- Latches a 2.5 inch drive by one of its side holes; the drive is pushed up from below until the pin snaps in.
- Datum: centre of a 1.6 mm hole in the drive-side face of a 0.5 spring strip. The strip leans 5 degrees, top toward the drive, and its lower edge is 2.0 below the hole.
- The strip springs back 4 mm, at about 1.3 N/mm.
- Drive's side: 1.85 away, 1.6 to 2.1 over its tolerance. The pin should press on it throughout.
- Hole: M3, level with the datum when latched, lead-in up to 3.75 across; 2 mm may enter.
- Pushed too far up, the drive must not cam the pin out again.
- Loads from the drive: 22 N down, 12 N forward.
- It must not turn in the strip.
- Two a tray, 400,000 a year.

This works like a door latch: a ramp below, a hook above. The ramp stands at 43 degrees and starts at the strip, so the drive's edge always meets it. Above it, a half-round nose of 2.2 mm diameter carries the hole. Its 1.9 mm² alone sees 22 / 1.9 = 12 MPa in shear.

Inside the hole the ramp narrows to a keel 0.8 wide. A drive pushed too far then meets the nose's straight flanks, not the slope.

A shoulder 2.25 from the strip presses on the drive, with the strip 0.15 to 0.65 back. It is 3.6 wide, and its lower corners lie 2.2 from the axis, outside the lead-in's 1.9. The nose goes 1.65 further.

Such a shape suits zinc die casting, parted along the middle, then nickel-plated. The 1.55 tail is staked over, and a foot under the strip's edge stops it turning.

The model, in CadQuery:

```python
"""Drive pin. Like a door's latch: the drive's edge rides up its ramp, the hole hangs on its round back, and its straight flanks stop the drive from going further."""

from math import cos, radians, sin, tan
import cadquery as cq

HALF = 101.6 / 2
BASE = 0.9
DRIVE_W = 69.85
PIN_Z = BASE + 3
PIN_D = 2.2
TAIL_D = 1.55
STAKE_D = 2.4
STAKE_H = 0.4
RET_T = 0.5
RET_X = -20.9
RET_Z = (1.9, 13)
LEAN = 5
SHOULDER, REACH, RAMP, RAMP_Z = HALF - DRIVE_W + 0.4 - RET_X, 1.65, 43, 0.15  # a drive pin's shoulder still presses on the narrowest drive
SHOULDER_W, KEEL_W, KEEL_H = 3.6, 0.8, 1.25  # the shoulder spans the side hole's lead-in (SFF-8201, 3.75 across), and the keel enters the hole
LEANING = cq.Plane(origin=(0, 0, 0), xDir=(0, 1, 0), normal=(cos(radians(LEAN)), 0, -sin(radians(LEAN))))  # the retainer's face, about a pin's axis

r, foot, slope = PIN_D / 2, RAMP_Z - PIN_Z, tan(radians(RAMP))

# The half-round nose
upper = cq.Workplane("XY").rect(20, 20).extrude(PIN_D)
pin = (
    cq.Workplane("YZ", origin=(-1, 0, 0))
    .circle(r)
    .extrude(1 + SHOULDER + REACH)
    .faces(">X")
    .chamfer(0.3)
    .intersect(upper)
)

# Under the half-round nose the ramp narrows to a keel, so that the hole's wall meets the flanks and can't cam the pin out
for end, width in ((SHOULDER, SHOULDER_W), (SHOULDER + REACH, KEEL_W)):
    pin = pin.union(
        cq.Workplane("XY", origin=(-1, 0, foot)).box(end + 1, width, -foot, centered=(False, True, False))
    )
ramp = (
    cq.Workplane("XZ")
    .polyline(
        [(SHOULDER + (z + KEEL_H) * slope, z) for z in (foot, r)]
        + [(2 * SHOULDER + REACH, r), (2 * SHOULDER + REACH, foot)]
    )
    .close()
    .extrude(PIN_D, both=True)
)
pin = pin.cut(ramp)

# Its foot reaches under the retainer's edge, so that it can't turn
edge = RET_Z[0] - PIN_Z - 0.03
retainer = (
    cq.Workplane(LEANING)
    .center(0, (edge + PIN_D) / 2)
    .rect(2 * PIN_D, PIN_D - edge)
    .extrude(-2)
)
pin = pin.cut(retainer)

# Through a sheet, and staked over behind it
tail = cq.Workplane(LEANING).circle(TAIL_D / 2).extrude(-RET_T)
stake = cq.Workplane(LEANING).workplane(offset=-RET_T).circle(STAKE_D / 2).extrude(-STAKE_H)

result = pin.union(tail.union(stake))
```
